Design the side rail for the fixed middle section of a rear ladder on a tender body. Two per ladder, 300 a year.

The rail leans 20° from vertical, toward the body's rear wall. Its centreline starts 447.1 from the wall's face and must stop 74.8 from it. The pair stands 340 apart between centrelines, with rungs cut to fit between them. Measured along the rail from its lower end, rungs come at 127.5, 432.5 and 737.5. The lowest rung rests on a bracket. Near the top, at about 1,055, the rail is welded to a stand-off from the wall.

A drop-down lower section hangs from lugs welded at the lower end. Its hinge is level with that end, 30 in front of the rail's centreline. Measured down from the hinge, its top rung bears on a fixed rest at 177.5 and its lowest rung is at 787.5. It swings up and comes to rest against this rail.

Assume one person, 1.2 kN, standing hard against one side. Boots, rain and fertilizer dust are the daily wear.

The distances from the wall set the length: (447.1 − 74.8) / sin 20° = 1,089 mm. Because of the lean, only 1.2 kN × sin 20° = 410 N bends the rail. The rest runs along it.

Between the bracket and the stand-off the span is about 930. The worst rung, at 737.5, gives 86 Nm. A 25 × 25 × 3 square tube has a section modulus of about 1,560 mm³, so one rail carrying the whole person sees 55 MPa.

A person on the lowest rung of the lower section loads the rail harder. The 410 N levers that section about its rest, while the 1,128 N along the rail acts 30 behind the hinge. The rest pushes back with (410 × 787.5 − 1,128 × 30) / 177.5 = 1,630 N, so the hinge pushes the rail's end outward with about 1,220 N. At the bracket rung that makes 1,220 × 127.5 − 1,128 × 30 = 122 Nm, or 78 MPa if one rail takes it all. The yield strength of 304 is about 210 MPa, so the tube holds.

Square tube also gives flat faces for the rungs, the lugs and the stand-off, so most of the welds are plain fillets. The rungs are as wide as the rail, so along their front and back faces the weld fills the groove at the rail's rounded corner. The folded lower section comes to rest on a flat face too.

The material is 304 stainless, since boots would soon wear through paint. Both ends are sawn square and left open, so rain that gets in at the top drains out at the bottom.

The model, in FreeCAD:

```python
"""Ladder rail."""

from math import radians, sin
import FreeCAD as App
import Part
from FreeCAD import Vector

BAY = 2438
BAYS = 3
LENGTH = BAYS * BAY
RUNG = (25, 25, 3)
LADDER_FOOT = (8036, -965, 20)
LADDER_LEAN = 20
LADDER_OFF = 76
LADDER_SPLIT = 800

LADDER_X = LENGTH + LADDER_OFF
KNEE = (LADDER_FOOT[0] - LADDER_X) / sin(radians(LADDER_LEAN))
w, h, wall = RUNG
length = KNEE - LADDER_SPLIT


def rounded_bar(x, y, z, radius):
    bar = Part.makeBox(x, y, z, Vector(-x / 2, -y / 2, 0))
    upright = [e for e in bar.Edges if abs(e.tangentAt(e.FirstParameter).z) > 0.9]
    return bar.makeFillet(radius, upright)


bore = rounded_bar(w - 2 * wall, h - 2 * wall, length, 0.5 * wall)

tube = rounded_bar(w, h, length, 1.5 * wall).cut(bore)

result = tube
Part.show(result)
```
